A quadcopter's circuit board carries the motion sensor that steadies it, and rotor vibration from 290 to 770 Hz spoils the reading. Four of these pieces hold the board on the frame's posts and keep that vibration out. The board weighs about 3 g with its parts.

Measure from the seat at the post's foot, which is 4.4 mm across. The post is 2.2 mm thick with a chamfered root 2.9 mm wide, narrows to 2.0 mm at its tip, and ends at 4.6 mm. The board is 1 mm thick, has a 3.7 mm hole, and lies from 1.9 to 2.9 mm. On two of the posts a screw with a 4 mm washer head comes down onto the post's end.

The piece must stay in the board when the board is lifted off. Temperatures run from 0 °C to the warmth of a loaded board. 120,000 a year.

Soft rubber between board and post does the isolating, and silicone keeps its softness from cold to warm. The grade is a very soft one of about 0.05 MPa, which is 10 on the Shore 00 scale. The piece is injection moulded as a liquid, with a pin for the bore. So soft a silicone is tacky, so the pieces are dusted with talc, to slip off the post and stay in the board.

A solid sleeve would fill the 0.75 mm between post and hole and be stiff in compression. So the bore is hollowed to 2.6 mm, and only a lip at each end grips the post, 0.1 mm tight. The board then hangs on 0.55 mm of rubber that stands 0.2 mm clear of the post and can give sideways.

Outside it is 4.4 mm, as wide as the seat. A groove 1 mm high and 3.7 mm in diameter takes the board's edge, between rims that stand out by 0.35 mm above and below it, enough to hold yet soft enough to pull through. The top stands at 4.9 mm, so a screw that reaches the post squeezes the rubber by 0.3 mm and no more. The outer edges are rounded for pulling in.

Up and down, the rubber is squeezed, not sheared, and this sets the grade. The ring under the board, 4.4 mm outside, 2.6 mm inside and 1.9 mm high, has 9.9 mm². In silicone of 30 Shore A, at about 1 MPa, it would give 5.2 N/mm. Four such rings under the board and two above it, below the screws, would make 31 N/mm, on which 3 g swings at about 510 Hz, in the midst of the band. At 0.05 MPa they make 1.6 N/mm. That brings the board to about 115 Hz, so that up and down a fifth of the vibration passes at 290 Hz and less above.

Rocking from one screwed post to the other is stiffer. Each of the two has a ring below and above the board, together 1.0 N/mm in this grade, 18.4 mm from the middle. With the board's mass some 8 mm out, that makes about 210 Hz. So rocking, which the sensor reads as turning, still passes in full and a little more at 290 Hz, and is halved only from about 370 Hz. There the piece misses its need even in this soft grade, and the flight controller must also filter each rotor's own speed out of the reading. The board's leads add to the stiffness, so the grade has to be tried on a shaker with the board wired.

The model, in CadQuery:

```python
"""Grommet."""

import math
import cadquery as cq

DRAFT = 1
SEAT_Z = 12.3
POST_TOP, POST_TIP_D = 16.9, 2
POST_D, POST_TIP_H, POST_ROOT = 2.2, 0.4, 0.35  # inside the grommet
BOARD_Z, BOARD_T = 14.2, 1
GROMMET_D, GROMMET_WAIST, GROMMET_TOP, GROMMET_EDGE, GROMMET_GRIP = 4.4, 3.7, 17.2, 0.25, 0.1  # silicone, 10 Shore 00, so that up and down the board swings well below the rotors' band
GROMMET_HOLLOW, GROMMET_LIP = 2.6, 0.6  # only its two ends grip the post, so that sideways the rubber can shear


def lean(height, degrees=DRAFT):
    return height * math.tan(math.radians(degrees))


def upright(*points):
    """A section in the plane of x and z."""
    return cq.Workplane("XZ").polyline(points).close()


def post_outline(less=0):
    """Radius and height from the seat up: a chamfered root, the shank, and a tapered tip."""
    height = POST_TOP - SEAT_Z
    root, shoulder = (POST_D - less) / 2, (POST_D - less) / 2 - lean(height - POST_TIP_H, DRAFT * 0.6)
    return [(root + POST_ROOT, 0), (root, POST_ROOT), (shoulder, height - POST_TIP_H), ((POST_TIP_D - less) / 2, height)]


def grommet_bore():
    """A lip at each end, a little tighter than the post, and a hollow between them; it runs 1 mm past both ends."""
    foot, root, shoulder, tip = post_outline(GROMMET_GRIP)
    hollow, step, top = GROMMET_HOLLOW / 2, (GROMMET_HOLLOW - POST_D) / 2, GROMMET_TOP - SEAT_Z + 1
    upper = (shoulder[0], shoulder[1] - GROMMET_LIP / 3)
    return upright((0, -1), (foot[0], -1), foot, root, (root[0], GROMMET_LIP), (hollow, GROMMET_LIP + step), (hollow, upper[1] - step), upper, shoulder, tip,
                   (tip[0] - lean(1), top), (0, top))


def make_grommet():
    groove = cq.Workplane("XY").workplane(offset=BOARD_Z - SEAT_Z).circle(GROMMET_D).circle(GROMMET_WAIST / 2).extrude(BOARD_T)
    return (
        cq.Workplane("XY")
        .circle(GROMMET_D / 2)
        .extrude(GROMMET_TOP - SEAT_Z)
        .edges("%CIRCLE")
        .fillet(GROMMET_EDGE)
        .cut(groove)
        .cut(grommet_bore().revolve(360, (0, 0, 0), (0, 1, 0)))
    )


result = make_grommet()
```
